A robot's power and signal sockets sit on a steel cover behind its base. The joint between cover and base must keep out welding dust and splashes to IP54, and survive being opened for service.

Sizes are from the base's middle plane (y) and its foot (z):

- Base: a milled iron face, 122 mm wide at the top and 128 at the foot, up to z = 157. Its opening runs from y = −48 to 48 and z = 16 to 146.
- Cover: 4 mm thick, y = −60 to 60, z = 3 to 156, corners r5. Its battery window, y = −38 to 38, reaches up to z = 144.5, and the window's door to z = 148. The power socket's cast housing stiffens it near the foot.
- Six M4 screws at y = ±54, z = 10, 80 and 148.
- Cables pass through the whole opening.
- Light oil and grease may reach the joint.
- Yearly need: 300.

Two flat faces and six screws call for a flat ring of soft sheet. I take nitrile rubber, because it stands oil and grease, 1.2 mm thick. Tightened to about 1.0 mm it is squeezed by 17%, which takes up small errors in a milled face and a 4 mm cover, wherever a screw is near.

The outside follows the cover, so nothing sticks out to be torn. The window is 96 by 130 mm, the same as the opening, so no lip hangs in the way of the cables. That leaves a land 12 mm wide at the sides, 13 at the bottom and 10 at the top.

The six M4 screws stand in the middle of the side lands. Their 4.5 mm holes leave 3.75 mm of rubber toward the window and toward the edge, so the ring stays whole round each screw.

The top edge needs a seventh screw. The M4 screws there are 108 mm apart, and over the battery window only a strip of cover 11.5 mm wide bridges them. At 17%, nitrile of about 5 MPa pushes back with at least 8 N per mm of that edge. Between the M4 screws alone, this would bow the strip by about 1 mm if its ends could tilt freely, and a fifth of that already undoes the 0.2 mm squeeze. So I add one M3 screw at y = 0, z = 151.5, which cuts the bow to about 0.03 mm. Its 3.4 mm hole leaves 3.8 mm of rubber toward the window and 2.8 mm toward the edge. Its head, 5.5 mm across, clears the door by 0.75 mm, where an M4 head would touch it.

I ask the cover's designer for the same 3.4 mm hole, and the base's designer for an M3 thread 8 mm deep. An M3 x 12 screw then has 7 mm of thread in the iron.
 At 300 a year I have it laser cut from sheet, with no cutting die to pay for.

The part in CadQuery (millimetres):

```python
"""Plate gasket, drawn flat: x is the brief's y, y is the brief's z, and the thickness runs along z."""

import cadquery as cq

CLEAR = {3: 3.4, 4: 4.5}
BOX_HALF = 64
BOX_TOP = 157
PLATE_SCREWS = [(u, v) for u in (-54, 54) for v in (10, 80, 148)]
TOP_SCREW = (0, 151.5)  # M3, holds down the cover's narrow strip over the battery window
GASKET_SHEET = 1.2

width = 2 * (BOX_HALF - 4)
bottom, top = 3, BOX_TOP - 1

window = (
    cq.Workplane("XY")
    .center(0, 81)
    .rect(96, 130)
    .extrude(GASKET_SHEET)
    .edges("|Z")
    .fillet(2)
)

result = (
    cq.Workplane("XY")
    .center(0, (bottom + top) / 2)
    .rect(width, top - bottom)
    .extrude(GASKET_SHEET)
    .edges("|Z")
    .fillet(5)
    .cut(window)
    .faces(">Z")
    .workplane(origin=(0, 0, 0))
    .pushPoints(PLATE_SCREWS)
    .hole(CLEAR[4])
    .pushPoints([TOP_SCREW])
    .hole(CLEAR[3])
)
```
